Under the belly of an unmanned helicopter, a flat plate carries a radar altimeter and the master switch. They need a cover against dust and stones.

Datum: the plate's underside, at its centre; x to the left, y aft.
- Altimeter: 44 × 56 mm (x by y), centred at x = 14, hanging 24 mm down. It looks straight down through the cover.
- Switch: 26 × 32 mm, centred at x = −37, hanging 30 mm down. Its round 20 mm nose points to −x, with its axis 17 mm below the plate, and passes outside. Its terminals reach out to y = ±31, at x = −36 to −24 and 22 to 26 mm below the plate.
- Three 2.9 mm tapping screws, 9.5 mm long, come through the 2 mm plate at (0, 52), (37, −37) and (−37, −37).
- The ground is 167 mm below the plate.
- The cover must come off downward with the switch in place.
- 40 a year.

Radar has to pass through the floor, which rules out metal. Sintered PA12 lets it through and needs no mould for 40 covers.

The shape is a round cup of 116 mm outside diameter and 34 mm depth. The switch's far corner lies √(50² + 16²) = 52.5 mm from the centre, so the 56 mm inner radius clears it by 3.5 mm. The floor is 1.5 mm thick and stays 2.5 mm below the switch. The wall is 2 mm.

The switch's nose sticks out sideways, so a closed hole would trap the cover. I cut a 21 mm wide notch that is open to the rim and ends in a half circle round the nose. The cover then drops straight off.

Alone, the notch would let in dust and small stones: above the nose it stays open, 21 mm wide and 7 mm high at its middle. So a pad of soft closed-cell foam is stuck to the switch's face. It is 28 mm wide, 30 mm high and 8 mm thick, with a 20 mm hole for the nose, centred 17 mm below its top edge, and slit from the hole to its lower edge so that it passes the switch's 50 mm wide T-handle. The gap between that face and the wall is 4 to 6 mm, so the wall squeezes the pad and the notch is closed from inside. The pad stays on the switch when the cover comes off. To go back on, the cover is held 4 mm toward the handle, so that its rim clears the pad, and is pushed across just below the plate.

Three 9 mm bosses run down into the floor and stiffen the wall. Their 2.3 mm holes are 9 mm deep and take the 7.5 mm of screw that comes through the plate.

The part in build123d (millimetres):

```python
"""Pod cover. Nylon, so that the altimeter looks through its floor."""

import math
from build123d import *

POD_R = 58
POD_Z = (133, 167)
POD_SCREWS = [(0, 52), (37, -37), (-37, -37)]
SWITCH_Z = 150
DOWN = (Align.CENTER, Align.CENTER, Align.MAX)


def sin(degrees):
    return math.sin(math.radians(degrees))


def cos(degrees):
    return math.cos(math.radians(degrees))


def outline(points, radius=0):
    """A flat face through (x, y) or (x, y, corner radius)."""
    ends = []
    for k, point in enumerate(points):
        here, r = Vector(*point[:2]), point[2] if len(point) > 2 else radius
        back, on = ((Vector(*points[i % len(points)][:2]) - here).normalized() for i in (k - 1, k + 1))
        half = back.get_angle(on) / 2
        ends.append([here + back * r * cos(half) / sin(half), here + (back + on).normalized() * r * (1 / sin(half) - 1), here + on * r * cos(half) / sin(half)] if r else [here])
    edges = []
    for corner, following in zip(ends, ends[1:] + ends[:1]):
        edges += [Edge.make_three_point_arc(*corner)] if len(corner) > 1 else []
        edges.append(Edge.make_line(corner[-1], following[0]))
    face = Face(Wire(edges))
    return face if face.normal_at().Z > 0 else -face


def chamfered(profile):
    """A turned profile of (radius, z) or (radius, z, chamfer) as plain corners."""
    points = []
    for k, point in enumerate(profile):
        here = Vector(*point[:2])
        cuts = [here + (Vector(*profile[i % len(profile)][:2]) - here).normalized() * point[2] for i in (k - 1, k + 1)] if len(point) > 2 else [here]
        points += [(p.X, p.Y) for p in cuts]
    return points


def half_section(profile):
    return Plane.XZ * outline(chamfered(profile))


def hole(d, depth):
    Cylinder(d / 2, depth, align=DOWN, mode=Mode.SUBTRACT)


height = POD_Z[1] - POD_Z[0]
with BuildPart() as cover:
    revolve(half_section([(0, -height), (POD_R, -height, 1.5), (POD_R, 0), (POD_R - 2, 0), (POD_R - 2, 1.5 - height), (0, 1.5 - height)]), Axis.Z)
    with Locations(*POD_SCREWS):
        Cylinder(4.5, height - 1, align=DOWN)
        hole(2.3, 9)
    # The notch for the switch's nose; a foam pad on the switch's face closes it from inside
    with BuildSketch(Plane.YZ.offset(-POD_R - 1)):
        with Locations((0, SWITCH_Z - POD_Z[1] + 15)):
            SlotCenterToCenter(30, 21, rotation=90)
    extrude(amount=8, mode=Mode.SUBTRACT)

result = cover.part
```
